- Closes a long gap in an instrument's right side, between a lower cover, an upper cover and a front sill. It comes off together with the lower cover.
- Datum: the table, under the instrument's middle; y to the rear, z up.
- Lower cover: 4 mm thick. Its edge runs at z = 403 as far as y = 72, then climbs to z = 458 at y = 131, with corner radii of 40 and 15 mm.
- Upper cover: its edge is at z = 461 by the sill and sinks to 459 toward the rear.
- Sill: its end runs from y = -164 at z = 405 to y = -136 at z = 460.
- The skin all round bulges with a radius of 2100 mm in height and 6000 mm in plan. It stands out furthest at z = 365 and y = -190, 355 mm to the right of the middle.
- It sees only hands and cleaning cloths. The covers' surfaces can be off by some tenths.
- It is seen, so it is painted like them. 120 a year.

The gap is about 290 mm long and 56 to 58 mm high, doubly curved, with a sloping end at the front and a step at the rear. I sinter it in PA12, then fill and paint it: no tool, and the curve costs nothing extra.

The visible face fills the gap from z = 405 to 458. It leaves seams of about 2 mm to the sill and the lower cover, and up to 3.5 mm at the top of the step. Seen from the side, the seam under the upper cover narrows from 3 mm at the front to 1 mm at the rear. The face stands 2 mm back from the skin. If a cover is slightly off, the eye sees a shadow line and no proud edge.

To hold it, a lip runs behind the lower cover, down to z = 391 and on behind the step. That gives 12 mm of bonding width under the straight edge. The lip starts 4.1 mm under the skin, which is the cover's thickness and a glue line, and is 3.9 mm thick.

The body is 6 mm thick and ends flush with the lip inside. Nothing reaches behind the upper cover or the sill, so it leaves with the lower cover.

The part in CadQuery (millimetres):

```python
"""Side infill."""

import math
import cadquery as cq

BOND = 0.1  # glue line

WALL, SEAM = 4, 2  # formed covers, and the gap between two
FRONT, RIGHT, HEIGHT = -320, 355, 700
CORNER = 130  # plan radius of the front right corner
CORNER_X, CORNER_Y = RIGHT - CORNER, FRONT + CORNER
SIDE_BOW = 6000  # plan radius of the right side
BELLY_Z, BELLY_R = 365, 2100  # front and side bulge furthest here
KNEE_Z = 80
MAIN_SEAM_Z, SILL_Z = 403, 460
HUMP_Y = -84
STEP_Y = (72, 131)  # the lower cover steps up between these
SHIELD_TIP_Z = 274
GREY_SIDE = [(-284, SHIELD_TIP_Z), (-262, 281), (-234, 306), (-197, 352), (-162, 405), (-134, 460), (-107, 541), (-88, 625), (HUMP_Y, 665), (HUMP_Y, 710)]  # y, z
LIP = 12
LIP_T = 8


def inset(z):
    """How far front and side stand back from the belly at height z."""
    return BELLY_R - math.sqrt(BELLY_R**2 - (z - BELLY_Z) ** 2)


def side_body(w):
    """The bulging right side of the body, w under the surface."""
    r, low, high = CORNER - w, KNEE_Z, HEIGHT
    axis_x = RIGHT - SIDE_BOW - CORNER_X
    return (
        cq.Workplane("XZ", origin=(CORNER_X, CORNER_Y, 0))
        .moveTo(r - inset(low), low)
        .threePointArc((r, BELLY_Z), (r - inset(high), high))
        .lineTo(0, high)
        .lineTo(0, low)
        .close()
        .revolve(6, (axis_x, 0, 0), (axis_x, 1, 0))
    )


def side_panel(corners, radius):
    """A block through corners (y, z), its low rear corner rounded."""
    return (
        cq.Workplane("YZ", origin=(240, 0, 0))
        .polyline(corners)
        .close()
        .extrude(160)
        .edges("|X")
        .edges("<Z")
        .edges(">Y")
        .fillet(radius)
    )


low, top = MAIN_SEAM_Z + SEAM, SILL_Z - SEAM

lip = side_panel(
    [(-150, low - LIP - SEAM), (STEP_Y[0] + 6, low - LIP - SEAM), (STEP_Y[1] + 18, top), (-120, top)], 40
).intersect(side_body(WALL + BOND))

# all that lies between the grey curve and an upright line ahead of the front
grey = (
    cq.Workplane("YZ")
    .spline(GREY_SIDE)
    .lineTo(FRONT - 30, GREY_SIDE[-1][1])
    .lineTo(FRONT - 30, GREY_SIDE[0][1])
    .close()
    .extrude(400)
)

infill = (
    side_panel([(-200, low), (STEP_Y[0] - 1, low), (STEP_Y[1] - 5, top), (-200, top)], 38)
    .cut(grey)
    .intersect(side_body(SEAM))
    .union(lip)
    .cut(side_body(LIP_T))
)

result = infill
```
